Please design the small bridge at the front of each table slot. It stays on the frame when the deck plates are slid out, and holds the fascia's top flange and one end of a cover strip.

Datum: x = 0 on the slot's middle, y = 0 at the front face of the cross member, z = 0 on its top. The member has M4 threads at x ±25, y 6.35. The deck's top is at z 7.94, and its notch leaves x ±50.5, back to y 13.5. The flange is 1.52 thick, flush with the deck, and ends at y −16. There is room forward to y −31.5. The strip's M4 screws come down through the flange at x ±42, y −24.5, and may bring 40 N. A table slide passes 2 mm above the deck, over the member's screws. Indoors, 400 a year.

The top must be flush with the deck, so the thickness is 7.94 mm. I mill the bridge from 6061-T6 bar, because the flange needs a recess that can be cut in the same set-up as all the holes.

The outline is 100 mm wide, which leaves 0.5 mm each side in the notch, and runs from y −30.5 to 13. The recess is 1.52 mm deep and ends 0.5 mm behind the flange.

The front overhangs the member by 30.5 mm. The strip's 40 N at 24.5 mm gives 0.98 N m, under 1 MPa in a section 100 x 7.94 mm, so it needs no rib. Its two M4 threads go right through the 6.4 mm left under the recess, about nine turns.

The two screws into the member are countersunk, since a table slide passes only 2 mm above them.

The model, in CadQuery:

```python
"""Front bridge. Here the cross member's front face is at y = -240, and z = 0 is the deck's top, 7.94 above the member."""

import cadquery as cq

PANEL = 1.52
PLATE = 7.94
WALL = 12.7
CLEARANCE = 4.5  # M4
SINK_D = 9  # ISO 10642 M4
DECK_FRONT, FASCIA_LAP, DECK_GAP = -270.5, -256, 0.5
MEMBER_Y = -240  # front face of the cross member
BRIDGE_W, BRIDGE_SCREW = 100, 25
STRIP_Y = -254.5
STRIP_SCREW_X = 42
STRIP_SCREW_Y = 10
SLOT_Y = -227

STRIP_SCREWS = [(x, STRIP_Y - STRIP_SCREW_Y) for x in (-STRIP_SCREW_X, STRIP_SCREW_X)]
BRIDGE_SCREWS = [(x, MEMBER_Y + WALL / 2) for x in (-BRIDGE_SCREW, BRIDGE_SCREW)]

# it goes under the fascia
rebate = (
    cq.Workplane("XY")
    .box(BRIDGE_W, FASCIA_LAP + DECK_GAP - DECK_FRONT, PANEL, centered=(True, False, False))
    .translate((0, DECK_FRONT, -PANEL))
)

bridge = (
    cq.Workplane("XY")
    .moveTo(0, (DECK_FRONT + SLOT_Y) / 2)
    .rect(BRIDGE_W, SLOT_Y - DECK_FRONT)
    .extrude(-PLATE)
    .edges("|Z")
    .fillet(2)
    .cut(rebate)
    .pushPoints(BRIDGE_SCREWS)
    .cskHole(CLEARANCE, SINK_D, 90)
    .pushPoints(STRIP_SCREWS)
    .hole(4)
)

result = bridge
```
